Design the last piece of a robot arm, the one that tools bolt to. Distances are from the reducer's output face, outward.

- Reducer: rim 88 mm across. Six M8 threads on a 48 mm circle, at 0° and ±45° about top and bottom. Two 8 mm pins, one round and one diamond, on a 62 mm circle, 22.5° anticlockwise from top and bottom as seen from the tool, stand out by 10 mm. A 74 × 2 mm O-ring in the reducer's face seals against this part.
- The fixed housing around it ends at −6 mm.
- Tool face at +24 mm, to ISO 9409-1-100-6-M8: 63 mm pilot recess, six M8 threads on a 100 mm circle, and an 8 mm pin hole on the same circle.
- Spent grease arrives at the reducer's centre and must be let out at the side.
- A gauge with 6 mm pins sets the joint's zero from the side: the right as seen from the tool, where the housing has its own hole at −18 mm.

Peak loads are 450 N m of twist and 600 N m of bending. Tools are changed often, in oil mist. 400 a year.

Tool changes wear threads and pilots, so this is steel: 42CrMo4, turned and drilled, then blackened.

The disc is 120 mm across, which leaves 6 mm of metal outside the tool's threads. That is 5 mm less than the standard's rim, so tools have to centre in the recess. Its rear edge reaches 4 mm over the reducer's rim to centre on it, and clears the housing by 2 mm.

The reducer's screws go in from the front. Their heads sink below the pilot recess and rest on 8 mm of metal. At about 29 kN each and a friction of 0.1 they hold 6 × 2,900 N × 24 mm = 418 N m, less than the 450 N m peak. So two reamed holes take the pins, which could carry it all at 7.3 kN each.

The tool's threads are 17 mm deep. A central hole meets a radial one with an M8 plug, for the grease. The reducer's screws pass through inside its O-ring, so flange sealant goes round them. A gauge hole lies in the rim.

The model, in CadQuery:

```python
"""Tool flange. z = 0 at the wrist centre, 151 mm behind the reducer's output face; z points outward to the tool, and y up."""

import math
import cadquery as cq

FLANGE_REACH = 175
LEAD = 1  # lead-in of seats and pilots
POINT = math.tan(math.radians(20))  # a carbide drill's point, in radii
ZERO_HOLE = (6, 6)  # one each side of every joint; a gauge with two pins enters both when the joint is at zero
THREAD_PITCH = {3: 0.5, 4: 0.7, 5: 0.8, 6: 1, 8: 1.25, 10: 1.5, 12: 1.75, 16: 2, 20: 2.5}
TAP_DRILL = {3: 2.5, 4: 3.3, 5: 4.2, 6: 5, 8: 6.8, 10: 8.5, 12: 10.2, 16: 14, 20: 17.5}
CLEARANCE = {3: 3.4, 4: 4.5, 5: 5.5, 6: 6.6, 8: 9, 10: 11, 12: 13.5, 16: 17.5, 20: 22}
COUNTERBORE = {5: 10, 6: 11, 8: 14, 10: 18, 12: 20, 16: 26, 20: 40}


def polar(r, angle):
    return (r * math.cos(math.radians(angle)), r * math.sin(math.radians(angle)))


def ring(circle, count, start=0):
    """Points evenly spaced on a pitch circle."""
    return [polar(circle / 2, start + 360 * k / count) for k in range(count)]


def groups(circle, middles, angles):
    """Points on a pitch circle, in groups about the given directions."""
    return [polar(circle / 2, middle + angle) for middle in middles for angle in angles]


WRIST_HUB, WRIST_STUDS = 88, groups(48, (90, 270), (-45, 0, 45))
WRIST_DOWELS, DOWEL = ring(62, 2, 67.5), (8, 20)  # in the wrist reducers' faces, whose six screws alone would slip at peak torque
HUB_PILOT = 4  # a link's recess takes this much of the carrier
J6_FACE = 151
TOOL_FLANGE_D, TOOL_PILOT, TOOL_PILOT_DEPTH, TOOL_CIRCLE = 120, 63, 6, 100  # ISO 9409-1-100-6-M8, but for the rim, which is 5 mm smaller
TOOL_SCREWS, TOOL_DOWEL = ring(TOOL_CIRCLE, 6, 30), (TOOL_CIRCLE / 2, 0)


def spin(points):
    """Revolves (radius, height) about z."""
    return cq.Workplane("XZ").polyline(points).close().revolve(360, (0, 0, 0), (0, 1, 0))


def sink(face, points, profile):
    """A revolved cutter at each point of a face."""
    hole = spin(profile).val()
    return cq.Workplane(face).pushPoints(points).eachpoint(lambda loc: hole.moved(loc), True)


def drilled(face, points, d, depth, ream=False):
    pilot = (d - 0.2 * ream) / 2
    step = [(pilot, -depth), (pilot, -depth - 2)] if ream else []
    return sink(face, points, [(0, 0), (d / 2, 0), (d / 2, -depth), *step, (0, -depth - 2 * ream - pilot * POINT)])


def tapped(face, points, size, depth):
    """Coarse threads, drilled three pitches deeper."""
    core, deep = TAP_DRILL[size] / 2, depth + 3 * THREAD_PITCH[size]
    return sink(face, points, [(0, 0), (size / 2, 0), (size / 2, -depth), (core, -depth), (core, -deep), (0, -deep - core * POINT)])


def tap_depth(size, engaged):
    """One and a half pitches past the screw's tip, to the next half millimetre."""
    return math.ceil(2 * engaged + 3 * THREAD_PITCH[size]) / 2


def plugged_way(face, size, depth):
    """A way for the grease, shut by a pipe plug that seals in its thread."""
    core, deep = TAP_DRILL[size] / 2, tap_depth(size, size)
    return sink(face, [(0, 0)], [(0, 2), (size / 2, 2), (size / 2, -deep), (core, -deep), (core, -depth), (0, -depth - core * POINT)])


def zero_hole(face):
    r, depth = ZERO_HOLE[0] / 2, ZERO_HOLE[1]
    return sink(face, [(0, 0)], [(0, 2), (r, 2), (r, -depth), (0, -depth - r * POINT)])


FLANGE_SEAT = J6_FACE + 8

r, hub, rear, floor = TOOL_FLANGE_D / 2, WRIST_HUB / 2, J6_FACE - HUB_PILOT, FLANGE_REACH - TOOL_PILOT_DEPTH
pilot = TOOL_PILOT / 2
face = cq.Plane((0, 0, FLANGE_REACH), (1, 0, 0), (0, 0, 1))
back = cq.Plane((0, 0, J6_FACE), (1, 0, 0), (0, 0, -1))
drain = cq.Plane((-r, 0, FLANGE_SEAT), (0, 1, 0), (-1, 0, 0))
side = cq.Plane((r, 0, J6_FACE + 3), (0, 1, 0), (1, 0, 0))

flange = spin([
    (0, J6_FACE), (hub, J6_FACE),
    (hub, rear + LEAD), (hub + LEAD, rear),
    (r - 1, rear), (r, rear + 1),
    (r, FLANGE_REACH - 1), (r - 1, FLANGE_REACH),
    (pilot + 0.5, FLANGE_REACH), (pilot, FLANGE_REACH - 0.5),
    (pilot, floor), (0, floor),
])
flange = (
    flange
    .copyWorkplane(cq.Workplane("XY", origin=(0, 0, floor)))
    .pushPoints(WRIST_STUDS)
    .cboreHole(CLEARANCE[8], COUNTERBORE[8], floor - FLANGE_SEAT, floor - J6_FACE)
    .cut(drilled(back, WRIST_DOWELS, DOWEL[0], DOWEL[1] / 2 + 1, ream=True))
    .cut(tapped(face, TOOL_SCREWS, 8, 17))
    .cut(drilled(face, [TOOL_DOWEL], 8, 10, ream=True))
    .cut(drilled(back, [(0, 0)], 8, FLANGE_SEAT - J6_FACE + 3))
    .cut(plugged_way(drain, 8, r))
    .cut(zero_hole(side))
)

result = flange
```
